Fixed body of an angle-adjustable driven tool holder, whose head swings between its arms. Datum: swivel axis y crosses shank axis z.
- Plate above: joint z 61, 64 x 99 (y −40 to 59); four M6 at (±25.5, ±29); 5 mm dowels at (26, 19), (−26, −19); 3 mm coolant port at (−18, −29.5).
- Head: y ±24, swept radius 48.
- Dial: 39 journal, 47 x 5 flange flush at y −40, coolant entry y −29.5; index plate (M3, x ±11) and M4 stop pin, z 27.
- Trunnion: 39 press, y 24 to 32, then 45 flange; 45 cover spigot, six M2.5 on radius 25. From below, an M4 key screw at y 41 and an M4 grease plug at y 29.5.
- Spur gears, z 52.5 to 60.5: 52.5 across on z, 32.5 at y 40. Pinion cartridge there: 29 across, pinion reaching z 14.5, M4 ears at x ±20.5, z 47.5.
- 1,500 N along the tool; across it 800 N, 56.5 mm from y, or 700 N, 94 mm from y.
- 300 yearly.

The fork must hold two bearings in line and house a gear train in one arm. I mill it from a 42CrMo4 billet: 300 a year doesn't justify a casting, and the steel gives stiff arms and strong threads.

The arms are 16 mm thick on the dial side and 35 mm on the gear side. The arch stands at z 49.5, 1.5 mm clear of the head. The gear rooms begin at z 51.5, which leaves a 2 mm floor between gears and head. They are 54 and 34 mm across, 0.75 mm clear of each gear.

Both arms share one 39 mm bore, so they can be bored in line. The gear arm opens to 45 mm from y 32, which makes the shoulder for the trunnion's flange.

Coolant comes down a 3 mm hole drilled 56 mm deep from the joint, which breaks into the dial's bore. A shallow groove there has ramped sides, so that the dial's O-ring slides over it uncut.

The part in build123d (millimetres):

```python
"""Fork."""

from math import acos, cos, radians, sin, tan
from build123d import *

PRESS = 0.02
GAP = 0.2  # play round the dial's flange, the index plate and the pinion cartridge's ears
LEAD, LEAD_D = 1, 0.7  # lead-in for a seal or bearing: along the axis, and on the diameter
DRILL_POINT = 140
PITCH = {2.5: 0.45, 3: 0.5, 4: 0.7, 5: 0.8, 6: 1, 8: 1.25, 10: 1, 15: 1, 32: 1.5}
CLEARANCE = {2.5: 2.9, 3: 3.4, 4: 4.5, 5: 5.5, 6: 6.6}
GLAND_DEPTH = 1.25
PORT_SEAT = 7
WIDTH, FRONT, BACK = 64, -40, 59
TAPER, FRONT_TAPER, BACK_TAPER = 15, 7, 14
CHEEK = 24
BRIDGE = 49.5
SEAM = 61
THROAT_R = 0.5
PLATE_SCREWS = [(x, y) for x in (-25.5, 25.5) for y in (-29, 29)]
PLATE_TAP = 13
DOWELS = [(26, 19), (-26, -19)]
DOWEL_D = 5
DOWEL_DEPTH = 9
DOWN_X, WAY_Y, DOWN_END, FEED_D, FEED_W, FEED_RAMP = -18, -29.5, 5, 39.6, 3.2, 1.2
WAY_D = 3
DIAL_D = 47
DIAL_T = 5
JOURNAL_D = 39
INDEX_X, INDEX_Z, INDEX_R, INDEX_SLOPE, INDEX_T, INDEX_TAP = 11, 27, 4.2, 30, 1.5, 6
STOP_TAP = 8.5
SPUR_MODULE = 1.25
INPUT_TEETH = 40
OFFSET_TEETH = 24
OFFSET = SPUR_MODULE * (INPUT_TEETH + OFFSET_TEETH) / 2
GEAR_FLOOR = 51.5
INPUT_ROOM = 54
OFFSET_ROOM = 34
PINION_ROOM = 29
PINION_FLOOR = 14
B6000 = (10, 26, 8)
NK1816 = (18, 26, 16, 2.5)
PINION_BRG = 24
INNER_BRG = 21.5
SHIM = 0.5
EAR_X = 20.5
EAR_R = 4.5
EAR_TAP = 8
THRUST_BRG = PINION_BRG + NK1816[2]
EAR_Z = THRUST_BRG + B6000[2]
FLANGE_Y = 32
CROWN_ROOM = 45
KEY_Y = 41
GREASE_Y = INNER_BRG + NK1816[2] / 2
GREASE_TAP = 5.3
COVER_R = 25
COVER_TAP = 5
COVER_SCREWS = [(COVER_R * cos(radians(a)), COVER_R * sin(radians(a))) for a in range(0, 360, 60)]
UP = (Align.CENTER, Align.CENTER, Align.MIN)
CUT = Mode.SUBTRACT


def turned(outline):
    with BuildPart() as body:
        with BuildSketch(Plane.XZ):
            Polygon(*[(d / 2, z) for d, z in outline], align=None)
        revolve(axis=Axis.Z)
    return body.part


def solid(outline):
    return turned([(0, outline[0][1]), *outline, (0, outline[-1][1])])


def point_length(d):
    return d / 2 / tan(radians(DRILL_POINT / 2))


def core_depth(m, thread):
    return thread + 1.6 * PITCH[m]


def bore(places, along, d, depth):
    """Flat-bottomed holes in the piece that is being built."""
    with Locations(*[Plane(p, z_dir=along) for p in places]):
        Cylinder(d / 2, depth, align=UP, mode=CUT)


def drill(places, along, d, depth, sink=0):
    """Holes that end in the drill's point, countersunk to the diameter sink."""
    mouth = [(sink, 0), (d, (sink - d) / 2)] if sink else [(d, 0)]
    hole = turned([(0, 0), *mouth, (d, depth), (0, depth + point_length(d))])
    with Locations(*[Plane(p, z_dir=along) for p in places]):
        add(hole, mode=CUT)


def tap(places, along, m, thread, sink=0):
    drill(places, along, m - PITCH[m], core_depth(m, thread), sink)
    bore(places, along, m, thread)


def lead_in(place, along, d):
    mouth = solid([(d + LEAD_D, 0), (d, LEAD)])
    with Locations(Plane(place, z_dir=along)):
        add(mouth, mode=CUT)


def plate_plan():
    side, slope = WIDTH / 2, tan(radians(TAPER))
    half = [(side - FRONT_TAPER * slope, FRONT), (side, FRONT + FRONT_TAPER), (side, BACK - BACK_TAPER), (side - BACK_TAPER * slope, BACK)]
    return half + [(-x, y) for x, y in reversed(half)]


def index_outline(play=0):
    """Two round ears, with sides that slope in toward the dial."""
    with BuildSketch() as outline:
        Polygon((-INDEX_X, INDEX_Z), (0, INDEX_Z - INDEX_X / tan(radians(INDEX_SLOPE))), (INDEX_X, INDEX_Z), align=None)
        offset(amount=INDEX_R + play)
    return outline.sketch


def lozenge(play):
    """The pinion sleeve's flange, anticlockwise: (x, y) ends a side, (x, y, radius) an arc."""
    r, ear = (PINION_ROOM + GAP) / 2 + play, EAR_R + play
    slope = acos((r - ear) / EAR_X)
    x, y, far, near = r * cos(slope), r * sin(slope), EAR_X + ear * cos(slope), ear * sin(slope)
    half = [(far, -near), (far, near, ear), (x, y), (-x, y, r)]
    return half + [(-u, -v, *arc) for u, v, *arc in half]


def lozenge_outline(play=0):
    corners = lozenge(play)
    with BuildSketch() as outline:
        with BuildLine():
            for a, b in zip(corners[-1:] + corners, corners):
                RadiusArc(a, b[:2], -b[2]) if b[2:] else Line(a[:2], b)
        make_face()
    return outline.sketch


FEED_GROOVE = [(JOURNAL_D, WAY_Y - FEED_W / 2 - FEED_RAMP), (FEED_D, WAY_Y - FEED_W / 2),
               (FEED_D, WAY_Y + FEED_W / 2), (JOURNAL_D, WAY_Y + FEED_W / 2 + FEED_RAMP)]  # the dial's O-ring rides over its ramps

with BuildPart() as fork:
    with BuildSketch():
        Polygon(*plate_plan(), align=None)
    extrude(amount=SEAM)
    with BuildSketch():
        Polygon((0, FRONT), *plate_plan()[:4], (0, BACK), align=None)
    revolve(axis=Axis.Y, revolution_arc=180)
    with BuildSketch(Plane.YZ):
        RectangleRounded(2 * CHEEK, 2 * BRIDGE, THROAT_R)
    extrude(amount=WIDTH, both=True, mode=CUT)
    # swivel axis
    bore([(0, FRONT, 0)], (0, 1, 0), JOURNAL_D, BACK - FRONT)
    bore([(0, FRONT, 0)], (0, 1, 0), DIAL_D + 2 * GAP, DIAL_T)
    bore([(0, FLANGE_Y, 0)], (0, 1, 0), CROWN_ROOM, BACK - FLANGE_Y)
    lead_in((0, FRONT + DIAL_T, 0), (0, 1, 0), JOURNAL_D)
    lead_in((0, BACK, 0), (0, -1, 0), CROWN_ROOM)
    bore([(0, KEY_Y, 0)], (0, 0, -1), 4, WIDTH)
    bore([(0, GREASE_Y, 0)], (0, 0, -1), 4 - PITCH[4], WIDTH)
    bore([(0, GREASE_Y, GREASE_TAP - WIDTH / 2)], (0, 0, -1), 4, WIDTH)
    tap([(x, BACK, z) for x, z in COVER_SCREWS], (0, -1, 0), 2.5, COVER_TAP)
    extrude(Plane.XZ.offset(-FRONT) * index_outline(GAP), amount=-INDEX_T, mode=CUT)
    tap([(x, FRONT + INDEX_T, INDEX_Z) for x in (-INDEX_X, INDEX_X)], (0, 1, 0), 3, INDEX_TAP)
    bore([(0, FRONT, INDEX_Z)], (0, 1, 0), CLEARANCE[4], -FRONT - CHEEK - STOP_TAP)
    bore([(0, FRONT, INDEX_Z)], (0, 1, 0), 4, -FRONT)
    # gear rooms
    bore([(0, 0, GEAR_FLOOR)], (0, 0, 1), INPUT_ROOM, SEAM)
    for d, z in (OFFSET_ROOM, GEAR_FLOOR), (PINION_ROOM, PINION_FLOOR):
        bore([(0, OFFSET, z)], (0, 0, 1), d, SEAM)
    extrude(Pos(0, OFFSET, EAR_Z - SHIM) * lozenge_outline(GAP), amount=SEAM, mode=CUT)
    tap([(x, OFFSET, EAR_Z - SHIM) for x in (-EAR_X, EAR_X)], (0, 0, -1), 4, EAR_TAP)
    tap([(x, y, SEAM) for x, y in PLATE_SCREWS], (0, 0, -1), 6, PLATE_TAP)
    drill([(x, y, SEAM) for x, y in DOWELS], (0, 0, -1), DOWEL_D - PRESS, DOWEL_DEPTH)
    drill([(DOWN_X, WAY_Y, SEAM)], (0, 0, -1), WAY_D, SEAM - DOWN_END)
    add(solid(FEED_GROOVE), rotation=(-90, 0, 0), mode=CUT)
    bore([(DOWN_X, WAY_Y, SEAM)], (0, 0, -1), PORT_SEAT, GLAND_DEPTH)

result = fork.part
```
